The shaft of a 27 Nm servo motor carries everything that turns. Stations run rearward from the mounting flange, in mm.
- Output: 32 k6 from -58 to 0, keyway 10 x 5 x 50, M12 centre hole DIN 332.
- Lip seal for a 40 shaft at 4 to 11.
- Front bearing, bore 40, at 14 to 32, with a snap ring ahead of it. It goes on from the output end, over the seal's track.
- Brake hub, bore 48, at 46 to 78.5, key 14 x 9 x 25, also from the output end, with a 0.5 shim and a circlip ahead of it.
- Rotor pack, bore 50, at 85 to 205, key 14 x 9 x 100, shrunk on from the rear.
- Rear bearing, bore 30, at 260 to 279, and circlip.
- Tachogenerator hub, bore 24, at 283 to 325, key 8 x 7 x 25, and circlip.
- Coupling, bore 10, from 379, clamped over 9.
- Load 1350 N at -29, 250 N rearward, 108 Nm peak, 2000 rpm.
- 3000 a year.

Pieces arrive from both ends, so the shaft is thickest in the middle and steps down each way. A 56 mm collar at 78.5 to 85 stops the brake hub on one side and the rotor pack on the other.

It is C45, turned from bar and ground on its seats. Grinding between centres takes a centre at each end: with the output's alone, the seats of this 447 mm shaft couldn't be ground true to each other. So the tail has a centre hole DIN 332 A 2 x 4.25 in its end face at 389, and the coupling still clamps on over 3 mm of wall round it. The weakest loaded place is the output keyway. Taken as a round of 27 mm, it sees 28 MPa of torsion at 108 Nm and about 18 MPa of bending, so a plain carbon steel is enough. C45 also hardens by induction, which the lip seal's track needs.

That track is ground to 39.95 mm, so the front bearing slides over it without scoring it, onto a seat of 40.01. The rotor's seat is 0.04 mm oversize for the shrink fit. All four keyways lie in one line and are milled in one setting. Most seats have a lead-in for pressing.

CAD program (CadQuery, mm):

```python
"""Shaft."""

import math
import cadquery as cq

LEAD_IN = 0.5
PITCH = {3: 0.5, 4: 0.7, 5: 0.8, 8: 1.25, 10: 1.5, 12: 1.75, 16: 1.5, 40: 1.5}
STACK_Z, STACK_L = 90, 110
CORE_BORE = 50
CORE_FIT = 0.04
END_PLATE_T = 5
SHAFT_END_D, SHAFT_END_L, SHOULDER_ROUND = 32, 58, 1  # DIN 748, k6
CENTRE_THREAD, CENTRE_DEPTH, CENTRE_MOUTH, CENTRE_BORE, CENTRE_BORE_DEPTH = 12, 28, 18, 13, 9.5  # DIN 332-D
TAIL_CENTRE_MOUTH, TAIL_CENTRE_BORE, TAIL_CENTRE_DEPTH = 4.25, 2, 3.7  # DIN 332-A, for grinding between centres
FRONT_BEARING, FRONT_BEARING_Z = (40, 80, 18), 14  # 6208
REAR_BEARING, REAR_BEARING_Z = (30, 72, 19), 260  # 6306
BEARING_FIT = 0.01
HUB_FIT = 0.02
SLIP_FIT = 0.03
SHIM_T = 0.5
BRAKE_SEAT_D, COLLAR_D, COLLAR_Z, WAIST_D, TACHO_SEAT_D, TAIL_D, STUB_D = 48, 56, 78.5, 38, 24, 16, 10
TAIL_Z, STUB_Z, SHAFT_TIP_Z = 329, 376, 389
SEAL_TRACK_D = 39.95  # the bearing passes over it without touching
OUTPUT_KEY = (10, 8, 5, 50, -28)
BRAKE_KEY = (14, 9, 5.5, 25, 62)
CORE_KEY = (14, 9, 5.5, 100, 145)
TACHO_KEY = (8, 7, 4, 25, 301)
CIRCLIP = {24: (22.9, 1.3, 1.2), 30: (28.6, 1.6, 1.5), 40: (39, 1.6, 1.5), 48: (45.5, 1.85, 1.75)}
BRAKE_HUB_Z = 46
TACHO_HUB_Z = 283
TACHO_HUB_L = 42
STACK_END_Z = STACK_Z + STACK_L
RETAINER_Z = FRONT_BEARING_Z + FRONT_BEARING[2]
SPRING_Z = REAR_BEARING_Z + REAR_BEARING[2]
TACHO_HUB_END_Z = TACHO_HUB_Z + TACHO_HUB_L
CIRCLIP_Z = {40: FRONT_BEARING_Z - CIRCLIP[40][2], 48: BRAKE_HUB_Z - SHIM_T - CIRCLIP[48][2], 30: SPRING_Z, 24: TACHO_HUB_END_Z}
CIRCLIP_GROOVE_Z = {d: z - (CIRCLIP[d][1] - CIRCLIP[d][2]) * (z < STACK_Z) for d, z in CIRCLIP_Z.items()}


def lean(length, angle):
    """What a draft angle gives over a length."""
    return length * math.tan(math.radians(angle))


def turned(points, z=0):
    """A round piece from its half section: (radius, z) corners."""
    return cq.Workplane("XZ", origin=(0, 0, z)).polyline(points).close().revolve(360, (0, 0, 0), (0, 1, 0))


def tap_drill(thread):
    return round(thread - PITCH[thread] + 0.001, 1)


def drill_depth(thread, depth):
    return depth + 3 * PITCH[thread]


def shaft_steps():
    """Diameter, front station and rear station of each length of the shaft."""
    core_end = STACK_END_Z + END_PLATE_T + 2
    lengths = [(SHAFT_END_D + BEARING_FIT, 0), (SEAL_TRACK_D, FRONT_BEARING_Z - 1), (FRONT_BEARING[0] + BEARING_FIT, RETAINER_Z), (BRAKE_SEAT_D + HUB_FIT, COLLAR_Z),
               (COLLAR_D, STACK_Z - END_PLATE_T), (CORE_BORE + CORE_FIT, core_end), (WAIST_D, REAR_BEARING_Z), (REAR_BEARING[0] + BEARING_FIT, TACHO_HUB_Z),
               (TACHO_SEAT_D + HUB_FIT, TAIL_Z), (TAIL_D, STUB_Z), (STUB_D - SLIP_FIT, SHAFT_TIP_Z)]
    starts = [-SHAFT_END_L] + [z for _, z in lengths]
    return [(d, start, end) for (d, end), start in zip(lengths, starts)]


def shaft_contour():
    """The outline from the drive end to the tail, with a lead-in on every step; the bearing's seat begins in the snap ring's groove."""
    points = []
    for d, z0, z1 in shaft_steps():
        r, edge = d / 2, 1 if z0 <= 0 else LEAD_IN
        points += [(r - edge, z0), (r, z0 + edge)] if z0 <= COLLAR_Z and z1 != RETAINER_Z else [(r, z0)]
        points += [(r, z1 - edge), (r - edge, z1)] if z1 > COLLAR_Z else [(r, z1)]
    return points


SHAFT_KEYS = {SHAFT_END_D: OUTPUT_KEY, BRAKE_SEAT_D: BRAKE_KEY, CORE_BORE: CORE_KEY, TACHO_SEAT_D: TACHO_KEY}
CENTRE_CONE = (CENTRE_MOUTH - CENTRE_BORE) / 2 / lean(1, 30)
TAIL_CENTRE_CONE = (TAIL_CENTRE_MOUTH - TAIL_CENTRE_BORE) / 2 / lean(1, 30)


def drive_centre():
    """The tapped centre in the drive end, from z = 0 toward +z."""
    thread_r, bore_r, drill_r = CENTRE_THREAD / 2, CENTRE_BORE / 2, tap_drill(CENTRE_THREAD) / 2
    depth = drill_depth(CENTRE_THREAD, CENTRE_DEPTH)
    return [(0, 0), (CENTRE_MOUTH / 2, 0), (bore_r, CENTRE_CONE), (bore_r, CENTRE_BORE_DEPTH),
            (thread_r, CENTRE_BORE_DEPTH + lean(bore_r - thread_r, 20)), (thread_r, CENTRE_DEPTH),
            (drill_r, CENTRE_DEPTH), (drill_r, depth), (0, depth + lean(drill_r, 20))]


def tail_centre():
    """The plain centre in the tail, from z = 0 toward -z."""
    bore_r = TAIL_CENTRE_BORE / 2
    return [(0, 0), (TAIL_CENTRE_MOUTH / 2, 0), (bore_r, -TAIL_CENTRE_CONE), (bore_r, -TAIL_CENTRE_DEPTH),
            (0, -TAIL_CENTRE_DEPTH - lean(bore_r, 20))]


def make_shaft():
    """The seal's track is induction hardened before grinding; the output keyway is left empty."""
    shaft = turned([(0, -SHAFT_END_L), *shaft_contour(), (0, SHAFT_TIP_Z)])
    reach = SHAFT_END_D / 2 + 1
    shoulder = cq.selectors.BoxSelector((-reach, -reach, -0.1), (reach, reach, 0.1), boundingbox=True)
    shaft = shaft.edges(shoulder).fillet(SHOULDER_ROUND)
    for d, (root, width, _) in CIRCLIP.items():
        groove = cq.Workplane("XY", origin=(0, 0, CIRCLIP_GROOVE_Z[d])).circle((d + 1) / 2).circle(root / 2).extrude(width)
        shaft = shaft.cut(groove)
    for d, (width, _, depth, length, z) in SHAFT_KEYS.items():
        keyway = cq.Workplane("YZ", origin=(d / 2 - depth, 0, z)).slot2D(length, width, 90).extrude(depth + 1)
        shaft = shaft.cut(keyway)
    return shaft.cut(turned(drive_centre(), -SHAFT_END_L)).cut(turned(tail_centre(), SHAFT_TIP_Z))


result = make_shaft()
```
